A bought steel wheel has to be driven by a turned steel axle, and this part joins them.

Work from the axle's centre. The axle is 36 mm in diameter where your part sits, against the shoulder of a 48 mm pilot that centres the wheel. The wheel's disc is 4 mm thick and flat out to a radius of 76 mm. Four M12 × 16 bolts come through it from the far side, on a 114.3 mm circle.

Peak drive torque is 280 N m. A side force of 2.1 kN at the tyre, 280 mm from the axle, also tips the wheel with 580 N m. Wheels come off for repair, but your part stays on the axle. It runs in wet soil. Four a machine, 120 a year.

The tipping moment is the harder load. As the wheel turns, the load at times falls on one bolt, 114.3 mm from its opposite, which is pulled with 580/0.1143 = 5.1 kN. That bends the plate beside the axle by about 200 N m over a width of 123 mm. At 12 mm thick the stress averages about 67 MPa, but it crowds toward the 36 mm axle. For a round plate held at the bolt circle and tipped by a stiff hub of that size, the peak is about 2.8 × 580,000/(57 × 12²) = 200 MPa. S355 yields at 355 MPa, so the plate holds, with a factor of about 1.8. The same 12 mm takes all the thread that an M12 × 16 bolt has left after the 4 mm wheel disc.

Four bolts suit a square. With 16 mm corner radii centred almost on the holes, 10 mm of metal surrounds each thread, and the plate weighs a quarter less than a round one with the same margin. It stays within the wheel's flat seat.

The plate is laser-cut with a 36.3 mm bore, slid against the pilot's shoulder and welded to the axle. The threads are tapped after that, clear of the welding heat.

The model, in CadQuery:

```python
"""Wheel flange."""

import cadquery as cq

AXLE_D = 36
HUB_SQUARE = 113
HUB_T = 12
WHEEL_PCD = 114.3


result = (
    cq.Workplane("XY")
    .rect(HUB_SQUARE, HUB_SQUARE)
    .extrude(HUB_T)
    .edges("|Z")
    .fillet(16)
    .faces(">Z")
    .workplane(origin=(0, 0, HUB_T))
    .hole(AXLE_D + 0.3)
    .faces(">Z")
    .workplane(origin=(0, 0, HUB_T))
    .polarArray(WHEEL_PCD / 2, 45, 360, 4)
    .hole(12)
)
```
